The lowest plate of a small indoor sumo robot carries motors, battery, front wedge and the deck above; 600 are needed a year. With x from the centre line and y rearward from a datum line, in mm, it meets M3 standoffs at (±37, 16.5) and (0, 64.5), M2 bracket screws at x ±21.5, y 45 and 63, three rib feet 11 long and 3 thick at x 0 and ±13.3, centred on y -5.5, two downward-looking sensor boards 7.6 wide and 12.7 long, centred on (±37, -12.35), and a battery 17.5 deep, centred on y 28.2, with an 8 mm strap round it at x -6.65. The 33 mm tyres turn about y 54, outboard of x ±26.5; the plate stays within x ±49.5 and y -19 to 72, the sensor boards may not hang below it, and a 40 N rearward knock reaches it through the standoffs from 57 mm above.

Everything here mounts on one plane, so a flat 3 mm acrylic plate, laser cut, does the job without a tool. The outline follows the neighbours: 95 mm wide at the front round the sensors, 81 mm behind them, and 51 mm between the wheels, which leaves 1 mm to each tyre's inner face. The inner corners of the wheel notches, where the plate narrows most, have a 1.5 mm radius, because a sharp corner in acrylic starts cracks.

The sensor boards sit in notches 7.9 mm wide and 9 mm deep, so they need not hang below. Rib slots are 0.3 mm larger than the feet, for glue. The strap's two slots start exactly at the battery's faces and hold it in place. Four small slots beside the motors accept cable ties if a bracket is missing.

Only 1.8 mm of sheet remains outside each front standoff hole. I estimate 50 MPa in the plate under the knock, against about 70 at break, so this needs a test.

The part in CadQuery (millimetres):

```python
"""Base."""

import cadquery as cq

SIDES = (1, -1)  # the robot's left, its right
SHEET = 3
REAR = 69
TAB_PLAY = 0.3  # takes up the scatter of sheet and cut; a two-part acrylic glue fills it
M3_CLEAR, M2_CLEAR = 3.4, 2.4
POST_X, POST_FRONT_Y, POST_REAR_Y = 37, 16.5, 64.5
LOWER_POSTS = [(side * POST_X, POST_FRONT_Y) for side in SIDES] + [(0, POST_REAR_Y)]
BASE_FRONT, EAR_BACK, WHEEL_NOTCH = -15, 5, 36.5
EAR_W, BASE_W = 95, 81
TAIL_W, TAIL_R = 51, 1.5  # between the wheels
TIE_SLOT = (4.4, 2.2)
MOTOR_TIE_X, MOTOR_TIE_Y = 14, 7.2  # slots for ties in place of the mounts
RIB_PITCH = 13.3
RIB_FOOT_Y, RIB_FOOT_L = -5.5, 11
RIBS = (-RIB_PITCH, 0, RIB_PITCH)
MOTOR_X = 36
AXLE_Y = 54
MOUNT_L = 18
MOUNT_SCREWS = 18
MOUNT_EAR_W = 7
MOUNT_EAR_AT = MOUNT_L - MOUNT_EAR_W / 2
MOUNT_HOLES = [(side * (MOTOR_X - MOUNT_EAR_AT), AXLE_Y + end * MOUNT_SCREWS / 2) for side in SIDES for end in SIDES]
FLOOR_BOARD = (7.6, 12.7, 0.8)
FLOOR_X, FLOOR_NOTCH_L = 37, 9
BATTERY_D = 17.5
BATTERY_Y = 28.2
TIE_W = 8
TIE_X = -RIB_PITCH / 2
BATTERY_TIE_SLOTS = [(TIE_X, BATTERY_Y + end * (BATTERY_D + TIE_SLOT[1]) / 2) for end in SIDES]

half = [(EAR_W / 2, BASE_FRONT), (EAR_W / 2, EAR_BACK), (BASE_W / 2, EAR_BACK), (BASE_W / 2, WHEEL_NOTCH), (TAIL_W / 2, WHEEL_NOTCH), (TAIL_W / 2, REAR)]
base = (
    cq.Workplane("XY")
    .polyline(half + [(-x, y) for x, y in reversed(half)])
    .close()
    .extrude(SHEET)
    .edges("|Z")
    .filter(lambda e: abs(e.Center().x) < TAIL_W / 2 + TAIL_R)
    .fillet(TAIL_R)
)
base = (
    base.faces(">Z")
    .workplane(origin=(0, 0, SHEET))
    .pushPoints([(x, RIB_FOOT_Y) for x in RIBS])
    .rect(SHEET + TAB_PLAY, RIB_FOOT_L + TAB_PLAY)
    .cutThruAll()
    .pushPoints([(side * FLOOR_X, BASE_FRONT) for side in SIDES])
    .rect(FLOOR_BOARD[0] + TAB_PLAY, 2 * FLOOR_NOTCH_L)  # takes a QTR-1A board
    .cutThruAll()
    .pushPoints(BATTERY_TIE_SLOTS)
    .slot2D(TIE_W + TIE_SLOT[1], TIE_SLOT[1])
    .cutThruAll()
    .pushPoints([(side * MOTOR_TIE_X, AXLE_Y + end * MOTOR_TIE_Y) for side in SIDES for end in SIDES])
    .rect(*TIE_SLOT)
    .cutThruAll()
    .pushPoints(LOWER_POSTS)
    .hole(M3_CLEAR)
    .pushPoints(MOUNT_HOLES)
    .hole(M2_CLEAR)
)

result = base
```
